This is the fixed core of a small direct-drive joint in a camera gimbal. It holds two bearings inside and the motor's winding outside. Datum: the face of the turning link, z away from it.

- Bearings: 6 x 13 x 3.5 mm, starting at z 2.3 and z 9.3, bonded in from the far end.
- Winding stack: 14.2 mm bore, z 3.2 to 9.2, slid on from the near end. Its wires reach z 10.9, from radius 7.9 outward, and three leads must pass through at radius 10.
- The turning disc's top is at z 1.6.
- Housing: a 29.4 mm recess with its floor at z 11.5 and M1.6 threads at 13 mm radius (60°, 180°, 300°). A circuit board lies on top, at z 12.8.

The inner bearing carries up to 320 N sideways in a hard landing. The hub must not short the leads. Three per aircraft, 600 a year.

Everything here is round and must run true, so it is turned: first the outside, then the bore while a collet grips the winding's seat.

Between a 13.02 mm bearing bore and a 14.16 mm winding seat only 0.57 mm of wall is left; 7075 dents less easily there than a softer alloy. With 320 N on the inner bearing, the section at z 9.2 sees 320 × 5.15 = 1,650 N mm. Over 80 mm³ that is 21 MPa.

A 0.4 mm lip at the near end stops the first bearing. It begins at z 1.9, 0.3 mm clear of the disc. Outside, a 0.3 mm shoulder at z 9.2 stops the winding.

The flange is 29.32 mm across and 1.3 mm thick, a close fit in the recess, which centres the joint. Its underside clears the wires by 0.6 mm, and anodising insulates it. A 4.5 mm window passes the leads. The seats are masked.

CAD program (CadQuery, mm):

```python
"""Stator hub."""

from math import cos, radians, sin
import cadquery as cq

CLEAR = {1.6: 1.8, 2: 2.2, 2.5: 2.7, 3: 3.2}
BOND = 0.02


def polar(radius, angle):
    return radius * cos(radians(angle)), radius * sin(radians(angle))


STATOR_BORE = 14.2
STATOR_Z = (3.2, 9.2)
LEAD_WINDOW = 4.5
RACE_D = 13
RACE_Z = (2.3, 9.3)
HUB_NOSE = 1.9
FLANGE_D = 29.4
FLANGE_Z = 11.5
FLANGE_T = 1.3
HUB_SHOULDER = 0.3
LEAD_R = 10
FLANGE_SCREWS = [polar(13, a) for a in (60, 180, 300)]


def make_stator_hub():
    top, r, bore = FLANGE_Z + FLANGE_T, STATOR_BORE / 2 - 0.02, (RACE_D + BOND) / 2
    profile = [
        (RACE_D / 2 - 0.5, HUB_NOSE),
        (r - 0.2, HUB_NOSE),
        (r, HUB_NOSE + 0.2),
        (r, STATOR_Z[1]),
        (r + HUB_SHOULDER, STATOR_Z[1]),
        (r + HUB_SHOULDER, FLANGE_Z),
        (FLANGE_D / 2 - 0.04, FLANGE_Z),
        (FLANGE_D / 2 - 0.04, top),
        (bore + 0.3, top),
        (bore, top - 0.3),
        (bore, RACE_Z[0]),
        (RACE_D / 2 - 0.5, RACE_Z[0]),
    ]
    hub = cq.Workplane("XZ").polyline(profile).close().revolve(360, (0, 0, 0), (0, 1, 0))
    flange = cq.Workplane("XY", origin=(0, 0, FLANGE_Z))
    screws = flange.pushPoints(FLANGE_SCREWS).circle(CLEAR[1.6] / 2).extrude(FLANGE_T)
    window = flange.center(LEAD_R, 0).circle(LEAD_WINDOW / 2).extrude(FLANGE_T)
    return hub.cut(screws).cut(window)


result = make_stator_hub()
```
